For charging and leak tests, fingers must reach the tether socket and a vacuum port inside the flooded tail of an underwater vehicle; this part closes that opening flush. From the nose tip, the opening is centred 938 mm aft and 60° round from the keel. There the hull's radius is 130 x √(1 − ((x − 863)/457)²) mm. A rebate 4 mm deep, 101.2 mm along the hull by 85.2 mm, corners 14.6 mm, surrounds the clear opening and leaves a ledge 5.6 mm wide. Two M4 threaded inserts sit under the skin, 15° round to each side of the centre. A tether up to 8 mm thick must be able to leave at the aft edge with the part shut. Water stands on both sides. Two are needed a year.

The outside curves both ways, because the tail tapers as it rounds. Sintered PA12 gives that surface without a mould and stands sea water, and at two a year nothing cheaper has this form.

The plate measures 100 x 84 mm with 14 mm corners, which leaves 0.6 mm all round in the rebate for printing scatter. It is 4 mm thick, the depth of the rebate, so it lies flush and rests on the ledge. No seal is needed with water on both sides.

Two countersunk M4 holes match the inserts. The heads sink 2.2 mm and leave 1.8 mm of nylon under them, enough for a cover that only hands load.

A slot 10 mm wide runs 15 mm in from the aft edge. The first 5 mm or so lie over the ledge, so about 10 mm of open passage remain for the 8 mm tether.

CAD program (OpenSCAD, mm):

```openscad
// Service hatch.

$fn = 96;

R = 130;
TAIL_X = 863;  // the elliptic tail begins here
TAIL_L = 457;
SKIN = 4;
// in the tail's starboard side, over the tether socket and the vacuum port
HATCH_X = 938;
HATCH_ANGLE = 60;
HATCH_L = 100;
HATCH_W = 84;
HATCH_R = 14;
HATCH_LEDGE = 5;
HATCH_FRAME_T = 9;
HATCH_SCREW_ANGLE = 15;
HATCH_SCREW = 4;
TETHER_SLOT = 10;
CLEAR = 4.5;  // the bore for an M4 screw

SECTOR = 60;  // the part of the tail's skin around the hatch, in degrees
SECTOR_TURN = 20;


// The hole of an ISO 10642 screw from z = 0 down.
module countersunk(d, depth) {
    head = 1.12 * d;
    bore = CLEAR / 2;
    rotate_extrude()
        polygon([[0, 2], [head, 2], [head, 0], [bore, bore - head], [bore, -depth], [0, -depth]]);
}

// The length of the skin's normal at a turn, before scaling to 1.
function normal(turn) = norm([R * sin(turn), TAIL_L * cos(turn)]);

// [radius, x] on the tail, inset from the skin; turn runs from 0 at the shoulder to 90 at the tip.
function meridian(turn, inset = 0) = [
    cos(turn) * (R - inset * TAIL_L / normal(turn)),
    TAIL_X + sin(turn) * (TAIL_L - inset * R / normal(turn))
];

function turn_at(x) = asin((x - TAIL_X) / TAIL_L);

// The tail's skin around the hatch.
module tail_skin() {
    rotate([0, 90, 0])
        rotate([0, 0, HATCH_ANGLE - SECTOR / 2])
            rotate_extrude(angle = SECTOR, $fn = 360)
                polygon(concat(
                    [for (turn = [0 : SECTOR_TURN]) meridian(turn)],
                    [for (turn = [SECTOR_TURN : -1 : 0]) meridian(turn, SKIN)]
                ));
}

// A place on the tail, at an angle from the keel, facing outward.
module on_skin(x, angle) {
    turn = turn_at(x);
    translate([x, 0, 0])
        rotate([angle + 180, 0, 0])
            translate([0, 0, meridian(turn)[0]])
                rotate([0, atan2(R * sin(turn), TAIL_L * cos(turn)), 0])
                    rotate([0, 0, -90])
                        children();
}

// The hatch's outline, right through the skin.
module hatch_prism() {
    on_skin(HATCH_X, HATCH_ANGLE)
        translate([0, 0, -3 * HATCH_FRAME_T])
            linear_extrude(SKIN + 3 * HATCH_FRAME_T)
                offset(r = HATCH_R)
                    square([HATCH_W - 2 * HATCH_R, HATCH_L - 2 * HATCH_R], center = true);
}

module tether_slot() {
    linear_extrude(4 * SKIN, center = true)
        hull()
            for (side = [-1, 1])
                translate([0, side * (HATCH_LEDGE + TETHER_SLOT / 2)])
                    circle(d = TETHER_SLOT);
}

difference() {
    intersection() {
        hatch_prism();
        tail_skin();
    }
    on_skin(HATCH_X + HATCH_L / 2, HATCH_ANGLE)
        tether_slot();
    for (side = [-1, 1])
        on_skin(HATCH_X, HATCH_ANGLE + side * HATCH_SCREW_ANGLE)
            countersunk(HATCH_SCREW, SKIN + 1);
}
```
